A robot backs onto its charger at up to 0.2 m/s, and two metal bars on its rear wall take the current: 43.2 V, 5 A. This part carries the bars and insulates them from the wall. Its datum is the midpoint between the bars, on the wall's inner face.

- Wall: painted steel, 1.5 mm thick, with two level slots 84.5 × 14.5 mm, 11.5 mm above and below the datum. M4 studs point inward 51 mm to each side.
- Bars: 80 × 10 mm with round ends, 10.5 mm thick, with M3 threads in the back 25 mm to each side. They must stand at least 5 mm out from the wall.
- At one thread of each bar, a brass spacer 5 mm in diameter and 5 mm long brings the current through to a terminal inside.
- The charger presses the bars inward at every docking.
- 300 a year, indoors, wiped with damp cloths.

Insulation and firm seats for the bars are the two needs. Acetal insulates, takes up little water and mills cleanly. At 300 a year, milling from plate costs less than paying for a mould.

But acetal burns readily (UL 94 HB), and nobody watches the charging. A contact fouled to 1 ohm makes 25 W of heat at 5 A, enough to melt the seat and perhaps light it. The part is therefore milled from FR-4 glass epoxy plate rated V-0, which doesn't melt and stops burning once the flame is taken away. It also insulates and takes up little water; milling it takes carbide tools and dust extraction. The heat itself remains, so the bars must still be kept clean.

The body is a 116 × 44 × 5.8 mm plate behind the wall, with 4.5 mm holes for the studs. Two pads, 84 × 14 mm, pass through the slots with 0.25 mm to each side and end 1 mm proud of the steel. Plastic therefore surrounds each bar where it passes the wall.

Each pad has a pocket 80.3 × 10.3 mm and 3.5 mm deep. It locates the bar and leaves 4.8 mm of solid floor to take the docking push. The bars then stand 8 mm out from the wall.

Behind each bar is one 3.4 mm screw hole and one 5.2 mm hole for the spacer, so that the terminal can be clamped on metal. The floor is 0.2 mm thinner than the spacer is long. If both were 5 mm, a floor cut 0.1 mm too thick would put the terminal on plastic, and the joint could work loose and heat up. Pads, pockets and holes are cut from the front in one set-up; the back is only faced.

The part in build123d (millimetres):

```python
"""Contact holder, milled from FR-4 glass epoxy plate rated V-0."""

from functools import cache
from build123d import *

SEAT_PLAY = 0.3
CLEAR = {3: 3.4, 4: 4.5, 5: 5.5, 6: 6.6, 8: 9}  # ISO 273 medium
CONTACT_PITCH = 23
CONTACT_L = 80
CONTACT_W = 10
CONTACT_SUNK = 3.5
SPACER_D = 5
CONTACT_SCREW_X, CONTACT_STUD_X = 25, 51
PAD_L, PAD_W, PAD_H = 84, 14, 2.5
HOLDER_L, HOLDER_W, HOLDER_T = 116, 44, 5.8  # leaves the floor under the bars 0.2 thinner than the spacer is long
CUT = Mode.SUBTRACT


def rounds(d, z0, z1, at=((0, 0),), mode=Mode.ADD):
    with Locations(*((x, y, (z0 + z1) / 2) for x, y in at)):
        Cylinder(d / 2, abs(z1 - z0), mode=mode)


def shifted(points, x, y):
    return [(x + u, y + v) for u, v in points]


CONTACTS = [(0, s * CONTACT_PITCH / 2) for s in (1, -1)]
CONTACT_STUDS = [(s * CONTACT_STUD_X, 0) for s in (1, -1)]
CONTACT_SCREWS = [(s * CONTACT_SCREW_X, 0) for s in (1, -1)]
BAR_SCREWS = [p for at in CONTACTS for p in shifted(CONTACT_SCREWS, *at)]
LUGS = BAR_SCREWS[1::2]


@cache
def make_contact_holder():
    with BuildPart() as holder:
        with BuildSketch():
            RectangleRounded(HOLDER_L, HOLDER_W, 4)
        extrude(amount=-HOLDER_T)
        with BuildSketch(), Locations(*CONTACTS):
            SlotOverall(PAD_L, PAD_W)
        extrude(amount=PAD_H)
        with BuildSketch(Plane.XY.offset(PAD_H)), Locations(*CONTACTS):
            SlotOverall(CONTACT_L + SEAT_PLAY, CONTACT_W + SEAT_PLAY)
        extrude(amount=-CONTACT_SUNK, mode=CUT)
        rounds(CLEAR[4], -HOLDER_T, 0, CONTACT_STUDS, CUT)
        rounds(CLEAR[3], -HOLDER_T, 0, BAR_SCREWS[::2], CUT)
        rounds(SPACER_D + 0.2, -HOLDER_T, 0, LUGS, CUT)
    return holder.part


result = make_contact_holder()
```
